On an elbow exerciser, the forearm cuff hangs beside a thin-walled steel bar. The bar's wall, 1.5 mm, is too thin for threads. This part gives the cuff's arm a firm seat.

- Datum: the seat's centre on the bar's face, 157 mm from the pivot. The face is 25 mm wide.
- The cuff's arm is a stainless strip, 60 wide along the bar and 6 thick. Four M5 x 12 screws hold it, at ±20 mm along the bar and ±7.5 mm across.
- A fifth M5 screw, 7 mm outward on the centre line, passes on into the bar as a travel stop.
- The four screws must not touch the bar.
- The cuff pushes or pulls with 260 N, square to the seat, 98 mm to one side.
- Painted with the bar; 200 a year.

The load tips the strip over the seat's edge with 260 × 0.098 = 25.5 N m. The two far screws lie 20 mm from that edge and the near two 5 mm, so each far screw pulls with about 600 N, plus its share of the direct load. M5 threads in mild steel carry that easily.

The four screws reach 6 mm past the strip. At 8 mm thick, the lug gives them that full length and keeps their tips 2 mm off the bar. All five threads go right through, which lets the stop screw pass on into the bar.

S235 flat bar, 25 x 8, matches the bar's width and can be welded to it and painted with it. I saw it to 60 mm, the strip's width, and drill and tap five holes in a jig. Nothing else needs machining.

The model, in CadQuery:

```python
"""Cuff lug."""

import cadquery as cq

PAD_T, PAD_L, PAD_W, PAD_SCREWS, BAR_STOP_Z = 8, 60, 25, (40, 15), 164
FORE_CUFF_Z = 157


def lug_screws():
    """Along and across the bar: the cuff arm's four screws, then the bar's stop screw."""
    return [*[(a * PAD_SCREWS[0] / 2, b * PAD_SCREWS[1] / 2) for a in (-1, 1) for b in (-1, 1)], (BAR_STOP_Z - FORE_CUFF_Z, 0)]


lug = (
    cq.Workplane("XY")
    .rect(PAD_L, PAD_W)
    .pushPoints(lug_screws())
    .circle(5 / 2)
    .extrude(PAD_T)
)

result = lug
```
